- Fixed end stop of a robot's elbow, struck by plastic pads on a turning lug.
- Datum: the joint's axis and the front face of the reducer's flange; angles from its first case screw.
- The lug with its pads spans 62 degrees and must swing 230 degrees between contacts, at −16 and 52 degrees.
- The pads stand from 6.6 to 18 above the datum.
- Fixed reducer nose inside: 87 across. Turning cup outside: 107 across, its floor 18 above the datum.
- Two M4 case screws at 0 and 36 degrees, radius 48, also clamp this part. Hardened 5 mm dowels stand 12 high at −10.5, 12, 24 and 46.5 degrees on the same radius.
- Crash load 13 kN along the circle, from either side.
- Inside a closed joint. 400 a year.

What remains of the circle is 360 − 230 − 62 = 68 degrees, so the stop is a ring segment from −16 to 52 degrees, with its end faces as the struck faces. The nose and the cup leave a narrow ring; I use radii 44 to 52.9, which clear them by 0.5 and 0.6.

The 13 kN must go into the dowels, not the two M4 screws. Shared evenly it is 3.3 kN each, but a push on one end also twists the segment, and I estimate 5.3 kN on the dowel nearest to it. S355 milled from a block carries this, with 1.45 mm left inside the dowel holes.

The ends stand 17.5 high and meet nearly the full height of the pads, 0.5 under the cup's floor. Between −5.5 and 41.5 degrees the top is cut down to 12, so the 4 mm screw heads stay below the ends. The outer corners are rounded by 1.5. The part is blackened.

The part in CadQuery (millimetres):

```python
"""J3 stop."""

import math
import cadquery as cq

CLEARANCE = {2: 2.4, 3: 3.4, 4: 4.5, 5: 5.5, 6: 6.6}
NOSE_D, FLANGE = 87, 105
CASE_CIRCLE = (10, 96, 4)
SCREWS, DOWELS, BED = 2, (-10.5, 12, 24, 46.5), 12  # the dowels' places in degrees
STOP_THICK = 17.5
STOP_CORNER = 2
STOP_OVERHANG = 16
STOP_RECESS = 5.5
STOP_DOWEL = (5, 28)
STOP_FIT = 0.1
DRUM_GAP = 0.5


def polar(r, angle):
    return r * math.cos(math.radians(angle)), r * math.sin(math.radians(angle))


def ring(circle):
    """The places on a screw circle, the first on +x."""
    count, d = circle[:2]
    return [polar(d / 2, 360 * k / count) for k in range(count)]


def dowel_spots():
    """Beside the stop's screws."""
    return [polar(CASE_CIRCLE[1] / 2, angle) for angle in DOWELS]


def sector(inside, outside, start, end, z=0):
    """A piece of a ring, by its radii and angles."""
    middle = (start + end) / 2
    return (
        cq.Workplane("XY", origin=(0, 0, z))
        .moveTo(*polar(outside, start))
        .threePointArc(polar(outside, middle), polar(outside, end))
        .lineTo(*polar(inside, end))
        .threePointArc(polar(inside, middle), polar(inside, start))
        .close()
    )


def stop_span(overhang=STOP_OVERHANG):
    return -overhang, 360 * (SCREWS - 1) / CASE_CIRCLE[0] + overhang


inside, outside = NOSE_D / 2 + 0.5, FLANGE / 2 + DRUM_GAP - STOP_FIT

# Its outer corners are rounded.
segment = (
    sector(inside, outside, *stop_span())
    .extrude(STOP_THICK)
    .edges("|Z")
    .filter(lambda e: math.hypot(e.Center().x, e.Center().y) > outside - 0.01)
    .fillet(STOP_CORNER - 0.5)
)

recess = sector(inside - 1, outside + 1, *stop_span(STOP_RECESS), z=BED).extrude(STOP_THICK - BED)

screws = (
    cq.Workplane("XY")
    .pushPoints(ring(CASE_CIRCLE)[:SCREWS])
    .circle(CLEARANCE[CASE_CIRCLE[2]] / 2)
    .extrude(BED)
)

dowels = (
    cq.Workplane("XY")
    .pushPoints(dowel_spots())
    .circle((STOP_DOWEL[0] + STOP_FIT) / 2)
    .extrude(STOP_THICK)
)

result = segment.cut(recess).cut(screws).cut(dowels)
```
